- A household floor robot needs a soft edge round the front of its bumper, so that it marks neither walls nor furniture.
- Datum: the robot's upright axis and the floor, X forward, mm.
- The bumper's skin has a radius of 174.6 here. A recess 1 deep runs round its front half from Z 24.3 to Z 33, and ends on both sides at X −0.58 at its foot and X −0.42 at its top.
- A retaining ring closes the recess from below at Z 24.3, out to radius 174.4.
- A window's seat begins above, at Z 33.9.
- When the robot is docked, the dock's face stands at X 178.75 at Z 24.3, and leans away above.
- Each knock carries up to 0.09 J, many times a day, in dust and splashes of water.
- One per robot, 50,000 a year.

The strip must touch first, so it has to stand out beyond the bumper, yet stop short of the dock. An outer radius of 177 mm puts it 2.2 to 2.5 mm proud of the skin and leaves 1.75 mm to the dock's face.

EPDM rubber takes the knocks and the damp. I have it compression moulded to its curve rather than cut from straight profile, so that it lies in the recess without pulling at its ends. Adhesive holds it.

The section is 8.6 mm high and 3.2 to 3.5 mm thick, with its back shaped to the recess. The top outer edge is rounded to 1.5 mm. The strip stops 0.1 mm below the top of the recess and 0.28 mm short of each end. That does not cover rubber's loose tolerance on length: at about 0.8%, a strip of 550 mm comes out up to 4.4 mm long or short. So its two ends are glued first, then its middle, and the rest is pressed in between. Easing it by 0.8% takes only about 1 N (5 MPa × 28 mm² × 0.008), which the adhesive holds.

The part in FreeCAD (millimetres):

```python
"""Rub strip."""

import FreeCAD as App
import Part
from FreeCAD import Vector
from math import atan2, cos, pi, radians, sin, tan

DRAFT, RIB_DRAFT = 1, 0.6
BODY_R = 175
RIM_Z = 67
BUMPER_Z = 24.3
STRIP_TOP, STRIP_R, STRIP_X = 33, 177, -1
CORNER_R = 1.5


def side_radius(z):
    return BODY_R - (RIM_Z - z) * tan(radians(RIB_DRAFT))


# Section in (radius, z): the back follows the body's side, 1 mm deep
top = STRIP_TOP - 0.1
lean = atan2(0.2, top - BUMPER_Z)
corner_z = top - CORNER_R
corner_x = STRIP_R - (corner_z - BUMPER_Z) * tan(lean) - CORNER_R / cos(lean)


def on_corner(angle):
    return Vector(corner_x + CORNER_R * cos(angle), 0, corner_z + CORNER_R * sin(angle))


back_bottom = Vector(side_radius(BUMPER_Z) - 1, 0, BUMPER_Z)
back_top = Vector(side_radius(top) - 1, 0, top)
front_bottom = Vector(STRIP_R, 0, BUMPER_Z)
corner_start, corner_end = on_corner(lean), on_corner(pi / 2)

profile = Part.Wire([
    Part.makeLine(back_bottom, front_bottom),
    Part.makeLine(front_bottom, corner_start),
    Part.Arc(corner_start, on_corner((lean + pi / 2) / 2), corner_end).toShape(),
    Part.makeLine(corner_end, back_top),
    Part.makeLine(back_top, back_bottom),
])
strip = Part.Face(profile).revolve(Vector(0, 0, 0), Vector(0, 0, 1), 190)
strip = strip.rotated(Vector(0, 0, 0), Vector(0, 0, 1), -95)

# The ends lie on one plane, which leans by the draft
end_x = STRIP_X + 0.7
trim = Part.Face(Part.makePolygon([
    Vector(end_x, -200, BUMPER_Z),
    Vector(200, -200, BUMPER_Z),
    Vector(200, -200, STRIP_TOP),
    Vector(end_x + (STRIP_TOP - BUMPER_Z) * tan(radians(DRAFT)), -200, STRIP_TOP),
    Vector(end_x, -200, BUMPER_Z),
])).extrude(Vector(0, 400, 0))

result = strip.common(trim)
Part.show(result)
```
